- What it is for: the fixed head of a small humanoid, which also houses its remote-control receiver.
- Datum midway between the hip roll axes: x across, y rearward, z up, in mm.
- Chest deck below: top at z 106, M2 threads at x ±16.5, y −40 and −23. A slot 21.4 wide along the deck's middle takes the receiver's lead.
- Receiver, 3 g: plate 19.2 wide and 1.5 thick, with two M2 holes 14.6 apart near its upper edge. Its body hangs 17.5 below that edge and is 7 deep. It sits behind the face.
- The torso leans 13° forward at rest; the face should then stand upright within 2°.
- An arm's lead loops past close behind. Stay ahead of y −10 and below z 150.
- Knocks in handling and falls; dry rooms.
- 500 a year.

A hood of folded sheet covers the receiver and leaves it open below for its lead. I cut it from 1.5 mm 5052-H32: a crown, two cheeks, a brow at the front, and a foot turned outward under each cheek for the deck's screws. The cheeks are 23 mm apart inside, which takes the 19.2 mm receiver.

The crown is tilted 14° against the torso and the brow is square to it. With the torso leaning 13°, the face stands within 1° of upright.

The receiver's two M2 threads are tapped directly in the sheet. That gives fewer than four turns, enough for 3 g, and it saves two pressed-in nuts close to the brow's bend. These holes end only 0.6 mm from that bend, and the feet's four screw holes 0.9 mm from theirs. Cut in the flat blank, they would be pulled out of shape as the sheet is folded, for a hole should end about 3 mm, twice the sheet, from a bend. So I leave all six out of the blank and have them drilled after bending: the receiver's two from the front, then tapped, and the feet's four from below, where no cheek is in the chuck's way. The brow is bent as two strips, with a notch 4.8 mm wide between them. Each cheek has an 8 × 12 mm window. The crown ends about 31 mm above the deck.

The part in CadQuery (millimetres):

```python
"""Head."""

import math
import cadquery as cq

T = 1.5
BEND_R = T  # every inner radius is one thickness
M2 = 2.0
M2_CLEAR = 2.2
CORNER = 2.0
HUG = 16.5
SHOULDER_Z = 86.5
CHEST_H = HUG + T  # half the inner height
DECK = SHOULDER_Z + CHEST_H + T
HEAD_HALF, HEAD_FRONT, HEAD_TOP, HEAD_L, HEAD_TILT = 11.5, -41, 137.3, 20, 14
HEAD_SCREWS = [(s * 16.5, y) for s in (-1, 1) for y in (-40, -23)]  # their nuts sit in full sheet, between the deck's windows
EYE_X, EYE_DROP = 7.3, 1.6  # the receiver's screws stand clear of the brow's bend


def symmetric(*corners):
    """The right half of an outline, and its mirror image."""
    return [*corners, *[(-x, y) for x, y in reversed(corners)]]


def bend(origin, x_dir, normal, length):
    """A quarter bend: the sheet arrives along x and leaves along y; its outer face starts at the origin."""
    inner, outer, c = BEND_R, BEND_R + T, math.sqrt(0.5)
    return (
        cq.Workplane(cq.Plane(origin, x_dir, normal))
        .moveTo(0, 0)
        .threePointArc((outer * c, outer - outer * c), (outer, outer))
        .lineTo(inner, outer)
        .threePointArc((inner * c, outer - inner * c), (0, T))
        .close()
        .extrude(length)
    )


tilt = math.radians(HEAD_TILT)
CROWN_PLANE = cq.Plane((0, HEAD_FRONT, HEAD_TOP), (1, 0, 0), (0, -math.sin(tilt), -math.cos(tilt)))
FACE_PLANE = cq.Plane(CROWN_PLANE.toWorldCoords((0, T + BEND_R, T + BEND_R)), (1, 0, 0), -CROWN_PLANE.yDir)

half, span, notch = HEAD_HALF - BEND_R, (-HEAD_L, -T), 2.4
hem, sole = DECK + T + BEND_R, (-46, -20)
eaves = [CROWN_PLANE.toWorldCoords((0, v, T + BEND_R)) for v in span]

crown = cq.Workplane(CROWN_PLANE).moveTo(0, span[0] / 2).rect(2 * half, HEAD_L).extrude(T)

face_outline = [(0, 6.5), *symmetric((notch, 0), (half, 0), (10.8, 1), (10.8, 8), (5, 12.6))]
face_sketch = (
    cq.Sketch()
    .polygon([*face_outline, face_outline[0]])
    .vertices(cq.selectors.BoxSelector((-12, 7, -1), (12, 14, 1)))
    .fillet(1)
    .reset()
    .vertices(cq.selectors.NearestToPointSelector((0, 6.5, 0)))
    .fillet(0.7)
    .reset()
    .push([(-EYE_X, EYE_DROP), (EYE_X, EYE_DROP)])
    .circle(M2 / 2, mode="s")  # not in the blank: drilled and tapped after bending; they hold only the 3 g receiver
    .reset()
)
face = cq.Workplane(FACE_PLANE).placeSketch(face_sketch).extrude(T)

window = (
    cq.Workplane("YZ", origin=(HEAD_HALF, -32, hem + 11))
    .rect(8, 12)
    .extrude(T)
    .edges("|X")
    .fillet(2)
)
side = (
    cq.Workplane("YZ", origin=(HEAD_HALF, 0, 0))
    .polyline([
        (sole[0], hem), (sole[1], hem), (sole[1], hem + 3),
        (eaves[0].y, eaves[0].z), (eaves[1].y, eaves[1].z), (sole[0], hem + 3),
    ])
    .close()
    .extrude(T)
    .cut(window)
)

foot_x = HEAD_HALF + T + BEND_R
foot = (
    cq.Workplane("XY", origin=(foot_x, sole[0], DECK))
    .box(20.3 - foot_x, sole[1] - sole[0], T, centered=False)
    .edges("|Z and >X")
    .fillet(CORNER)
)

eave_bend = bend(CROWN_PLANE.toWorldCoords((half, span[1], 0)), (1, 0, 0), -CROWN_PLANE.yDir, span[1] - span[0])
brow_bend = bend(CROWN_PLANE.toWorldCoords((notch, 0, 0)), CROWN_PLANE.yDir, (1, 0, 0), half - notch)
hem_bend = bend((HEAD_HALF, sole[1], hem), (0, 0, -1), (0, -1, 0), sole[1] - sole[0])

head = crown
for panel in (eave_bend, side, hem_bend, foot, brow_bend):
    head = head.union(panel).union(panel.mirror("YZ"))
head = head.union(face)

# not in the blank: drilled after bending, from below
screws = cq.Workplane("XY", origin=(0, 0, DECK)).pushPoints(HEAD_SCREWS).circle(M2_CLEAR / 2).extrude(T)

result = head.cut(screws)
```
